A toy robot's battery box needs a board for its radio, four motor drivers and charger. Design the outline and drilled holes; surface-mounted items follow in the layout. 30,000 a year.

Datum: middle of the four motor ports, x across, y along, mm.

- Port pins, 0.64 square: two rows at y = ±4, each at x = ±8 ±1.27 and ±8 ±3.81 (16 in all).
- Switch pins, 0.6 x 0.4: x = 7.5, 10 and 12.5, y = -27. The switch body is 3.7 wide in y.
- An upright USB-C charging socket, 8.9 x 3.2, is surface-mounted on the underside at (-10, -27).
- A 2.2 screw passes at (0, -27).
- The underside rests on a square wall round the datum, 32.3 inside and 34.7 outside, and on a round seat, 6.8 across, at the screw. Posts press on top at (0, 0) and at the screw, 1.6 above the wall.
- Box walls stand at x = ±18.3 and y = -32.5, with inside corners of radius 1. The battery begins at y = 18.5.
- Plugs are pushed on from below by hand. The motors draw 2.2 A together.

The wall and the posts leave 1.6 mm, which is a standard laminate thickness, so I take FR4 at that size. Four layers give room for ground and supply planes under 2.2 A of motor current. The blank is routed and drilled, and the parts are soldered on.

The board is 34 mm wide. It overlaps the square wall by 0.85 mm on each side, and it still clears the box by 1.3 mm. A push on a plug goes into the posts, and the wall keeps the board from tipping and takes the pull when a plug comes off. One end stops at y = 17, also on the wall and 1.5 mm short of the battery. The other runs to y = -32, which leaves 3.15 mm of board beyond the switch body and 0.5 mm to the box. Corners have a radius of 1 mm to match the box.

A port pin measures 0.91 mm over its corners, so its hole is 1.0 mm. The smaller switch pins use the same drill. The screw gets 2.4 mm, 0.1 mm free all round.

CAD program (OpenSCAD, mm):

```openscad
// Control board. Radio controller, four current-limited motor drivers and the charger.

$fn = 96;

PITCH = 8;
CONTACT_PITCH = 2.54;
CONTACTS = [for (k = [0:3]) [(k - 1.5) * CONTACT_PITCH, PITCH / 2]];
BOARD_SIDE = 34;
BOARD_ENDS = [-32, 17];
BOARD_THICK = 1.6;
PIN_HOLE = 1;
CONSOLE_Y = -27;  // switch, screw and charging socket stand in a row
BOARD_SCREW = [0, CONSOLE_Y];
SWITCH_AT = [10, CONSOLE_Y];
SLIDE_SWITCH_PINS = [[-2.5, 0], [0, 0], [2.5, 0]];  // pins' places on the board, x and y

module at_ports() {
    for (x = [-1, 1], y = [-1, 1])
        translate([x * PITCH, y * PITCH])
            rotate(y > 0 ? 180 : 0)  // each lead leaves away from the other row
                children();
}

module pin_holes(places) {
    for (place = places)
        translate(place)
            circle(d = PIN_HOLE);
}

module board() {
    low = BOARD_ENDS[0];
    high = BOARD_ENDS[1];
    linear_extrude(BOARD_THICK)
        difference() {
            translate([0, (low + high) / 2])
                offset(r = 1)
                    offset(delta = -1)
                        square([BOARD_SIDE, high - low], center = true);
            translate(BOARD_SCREW)
                circle(1.2);
            at_ports()
                pin_holes(CONTACTS);
            translate(SWITCH_AT)
                pin_holes(SLIDE_SWITCH_PINS);
        }
}

board();
```
